A floor-standing tube bender is worked by a long tubular handle. This part holds the handle and joins the two side plates of the lever that it drives.

- The side plates are 12 mm thick and must stand 65 mm apart, with the handle midway between them.
- Each plate has four 11 mm holes on a 60 x 44 mm pattern, the 60 mm along the handle. The handle's axis passes through the pattern's centre.
- The handle is steel tube, 40 mm outside with a 2.5 mm wall. It slides in from the end and must neither turn nor pull out. It has a 6 mm hole in one side, at the pattern's centre.
- The hand pushes sideways with up to 500 N, 842 mm from the pattern's centre, in both directions.
- It stands in a dry workshop and is used daily.
- We build 500 machines a year, with one each.

The hand's moment at the block is 500 N x 0.842 m = 421 N m. Over an 82 mm long socket it becomes a pair of forces of about 5.1 kN, one at each end. A solid block takes these easily, so mild steel S235 will do. It is sawn from 65 mm square bright bar, bored and tapped, with no casting or welding.

The socket is 40.5 mm, so the 40 mm tube slides in by hand. It leaves 12 mm of wall to the block's outer faces. In one side wall an M8 hole takes a set screw whose point enters the handle's 6 mm hole. The wall gives it 12 mm of thread.

Eight M10 holes, four from each face, are threaded 18 mm deep. They stand 22 mm to either side of the socket's axis, and the drilled ends pass the socket by about 0.9 mm, so they should not be drilled deeper. On average each bolt holds about 421 / (8 x 0.037) = 1.4 kN by friction.

CAD program (CadQuery, mm):

```python
"""Handle block."""

import cadquery as cq

M8, M10 = 8, 10
CORE = {M8: 6.8, M10: 8.5}
BLOCK = (82, 65, 65)
BLOCK_BOLTS = (60, 44)
BLOCK_THREAD = 18
SOCKET_D = 40.5


def run_out(d):
    """How much deeper than its thread a blind hole is drilled."""
    return 2 * (d - CORE[d])


def blind_thread(d, depth):
    r, floor = CORE[d] / 2, -depth - run_out(d)
    return (
        cq.Workplane("XZ")
        .polyline([(0, floor - 0.36 * r), (r, floor), (r, -depth), (d / 2, -depth), (d / 2, 0), (0, 0)])
        .close()
        .revolve(360, (0, 0, 0), (0, 1, 0))
        .val()
    )


block = cq.Workplane("XY").box(*BLOCK, centered=(True, True, False))
socket = cq.Workplane("YZ", origin=(0, 0, BLOCK[2] / 2)).circle(SOCKET_D / 2).extrude(BLOCK[0], both=True)
# the handle's set screw
set_screw = cq.Workplane("XZ", origin=(0, 0, BLOCK[2] / 2)).circle(M8 / 2).extrude(BLOCK[1])
block = block.cut(socket).cut(set_screw)

thread = blind_thread(M10, BLOCK_THREAD)
bottom = cq.Workplane("XY").workplane(invert=True)
top = cq.Workplane("XY", origin=(0, 0, BLOCK[2]))
for end in (bottom, top):
    bolts = end.rarray(*BLOCK_BOLTS, 2, 2).eachpoint(lambda place: thread.moved(place), useLocalCoordinates=True)
    block = block.cut(bolts)

result = block
```
